In a folding dish rack, two of these rails tie the legs of the main panel together. The one in the middle also carries plates and acts as a stop. Measure from the centre of the rail's length.

What it meets:
- two fixed legs, centred 199.7 mm either side, each offering an 8 mm wide edge as a seat;
- fourteen slats, 7 mm wide at 27 mm pitch, on the same face as the legs;
- two swinging legs, 8 mm thick, centred 208.5 mm either side. When the rack opens they press on the rail's lower edge; when it folds they come to rest on the slat face.

Plates put 50 N on it, spread along its length. Each swinging leg pushes with 160 N, along the fixed legs. The folded rack leaves at most 10 mm for the rail's thickness. It is splashed at every use. The other rail sits level with the top ends of the fixed legs. Make 100,000 a year.

A plain bamboo strip, 425 × 20 × 8 mm, does all of this. At that length its ends finish flush with the swinging legs' outer faces, so each leg bears over its whole edge.

Spread over the 399 mm between the fixed legs, 50 N gives 2,500 N mm, or 12 MPa on the flat section, far below bamboo's 100 or so. It sags about 5 mm if it gets no help from the slats, and I accept that.

The stop force shears the joint to the fixed leg, so the rail is glued flat and nailed with two brads at each end. Four 1 mm pilot holes keep the brads from splitting it. They sit over the leg centres, one on the rail's centre line and one 6 mm above it, away from the edge that takes the stop. Turned end for end, the same rail serves at the top, with its brads away from the legs' ends.

The strip is planed, its long edges eased by 1 mm, sawn and drilled in a jig.

The model, in CadQuery:

```python
"""Back rail."""

import cadquery as cq

LENGTH = 425
BAR_T, BAR_W = 8, 20            # legs
RAIL_W, RAIL_T = BAR_W, BAR_T   # the same planed strip, laid flat
EASE = 1
BRAD_Y = (0, 6)                                             # two to a corner, away from the stop edge and the bar's end
PILOT = 1                                                   # through the rails, so that the brads don't split their ends
POST_L = 15
HEAD_H = 1.8
BAR_GAP = HEAD_H + POST_L - 2 * BAR_T                       # between a fixed leg and a swinging one, set by the pivot post that joins them
OUTER_X = (LENGTH - BAR_T) / 2
INNER_X = OUTER_X - BAR_T - BAR_GAP
length = LENGTH
bar_x = INNER_X

strip = (
    cq.Workplane("XY", origin=(0, 0, -RAIL_T))
    .box(length, RAIL_W, RAIL_T, centered=(True, True, False))
    .edges("|X")
    .fillet(EASE)
    .faces(">Z")
    .workplane(origin=(0, 0, 0))
    .pushPoints([(x, y) for x in (-bar_x, bar_x) for y in BRAD_Y])
    .hole(PILOT)
)

result = strip
```
